The shoulder of a bench-top robot is a hollow casting, earthed, and open at the top over a 200 V motor. It needs a lid that keeps fingers and dust out and comes off for service.

- The seat has two flat slopes, each falling 27° from level. All sizes run from the line where they would meet; the casting is rounded there to 10 mm radius.
- Side walls stand 58 mm each side of the middle. The seat along the one at -58 is cut away for the motor, from 17 to 82 mm down the front slope.
- The front slope is 85 mm long. The rear one ends 68 mm down at the middle, 64 mm at ±34 and 43 mm at the walls.
- M3 threads wait in the front slope: 9 mm down at ±53, and 70 mm down at +53.
- The robot's arm, leaning fully back, passes about 4 mm from the meeting line.
- The arm's round hub, 62 mm in radius, fills the space between the walls. Its axis lies 120 mm in front of the meeting line and 15 mm above it.
- Indoors; 1,200 a year.

The lid carries no load, so the 4 mm under the passing arm decides its thickness. I take 2 mm aluminium sheet, 5052-H32, which folds without cracking. Over the ridge it rises less than 2 mm.

Two flat slopes need only one fold, of 54° in all. Its inside radius is 3 mm, so the casting's 10 mm rounding stays clear and both leaves lie flat.

The blank is laser cut, which costs no tool at 1,200 a year and gives the angled rear edge for nothing. The lid is 114.4 mm wide, 0.8 mm short of each wall. The front leaf ends at 82 mm and the rear one at 67.5, just inside the casting's edges.

Two 3.4 mm holes take the screws, both by the ridge in the front leaf; the fold holds the rear leaf in place. The screws have button heads, 1.65 mm high, which pass about 2 mm under the arm. Powder coat finishes it, masked under one of these two heads, so that the screw earths the lid.

The thread 70 mm down stays empty, so that the lid comes off for service while the arm is on. A screw there would lie under the hub, with 10 mm free over its head, and a 2 mm key needs about 16. The two screws at 9 mm hold the front leaf alone: the 73 mm beyond them weigh 45 g, which 2 mm sheet carries easily. With the arm leaning forward and these two out, the lid slides up the front slope from under the hub.

Where the seat is cut away, the 0.8 mm beside the lid would be a slit 65 mm long that lets dust in to the motor. A bead of neutral-cure silicone fills it and the gap at the lid's rounded lower corner. It is laid once the lid is on, before the arm is fitted, and wiped flush. A knife could hardly cut it later, as the hub leaves 6.5 mm over the lid's lower end. So the wall, the seat beside the slit and the motor, 2 mm under the lid there, are thinly greased first: the bead sticks to the lid alone, and slides out with it.

The part in CadQuery (millimetres), without the bead of silicone:

```python
"""Shoulder lid, placed as on the robot: the slopes' meeting line lies at x = 20, z = 305, and the front slope falls toward -x."""

import math
import cadquery as cq

CLEAR = {2.5: 2.9, 3: 3.4, 4: 4.5, 5: 5.5, 6: 6.6}

ROOF_SLOPE = 27
SHEET = 2
FORK = 58
RIDGE = (20, 305)
LID_SCREWS = [(-9, -53), (-9, 53)]  # the casting's third thread, under the arm's hub, stays empty: no key reaches it
LID_HALF, LID_BEND = FORK - 0.8, 3  # silicone fills the 0.8 where the seat is cut away
LID_SETBACK = LID_BEND * math.tan(math.radians(ROOF_SLOPE))
LID_FRONT = 82
# corners (x, y, fillet radius)
LID_REAR = [(LID_SETBACK, -LID_HALF, 0), (42, -LID_HALF, 8), (63, -34, 10), (67.5, 0, 60), (63, 34, 10), (42, LID_HALF, 8), (LID_SETBACK, LID_HALF, 0)]


def on_slope(leaf, angle):
    """The flat leaf, tilted about the ridge."""
    return leaf.rotate((0, 0, 0), (0, 1, 0), angle).translate((RIDGE[0], 0, RIDGE[1]))


front = (
    cq.Workplane("XY", origin=(-LID_FRONT, 0, 0))
    .box(LID_FRONT - LID_SETBACK, 2 * LID_HALF, SHEET, centered=(False, True, False))
    .edges("|Z and <X")
    .fillet(4)
    .faces(">Z")
    .workplane(origin=(0, 0, 0))
    .pushPoints(LID_SCREWS)
    .hole(CLEAR[3])
)

rear = cq.Workplane("XY").polyline([(x, y) for x, y, _ in LID_REAR]).close().extrude(SHEET)
for x, y, radius in LID_REAR:
    if radius:
        rear = rear.edges(cq.selectors.NearestToPointSelector((x, y, SHEET / 2))).fillet(radius)

bend = (
    cq.Workplane("YZ", origin=(-LID_SETBACK, 0, 0))
    .moveTo(0, SHEET / 2)
    .rect(2 * LID_HALF, SHEET)
    .revolve(2 * ROOF_SLOPE, (0, -LID_BEND), (1, -LID_BEND))
)

lid = (
    on_slope(front, -ROOF_SLOPE)
    .union(on_slope(bend, -ROOF_SLOPE))
    .union(on_slope(rear, ROOF_SLOPE))
)

result = lid
```
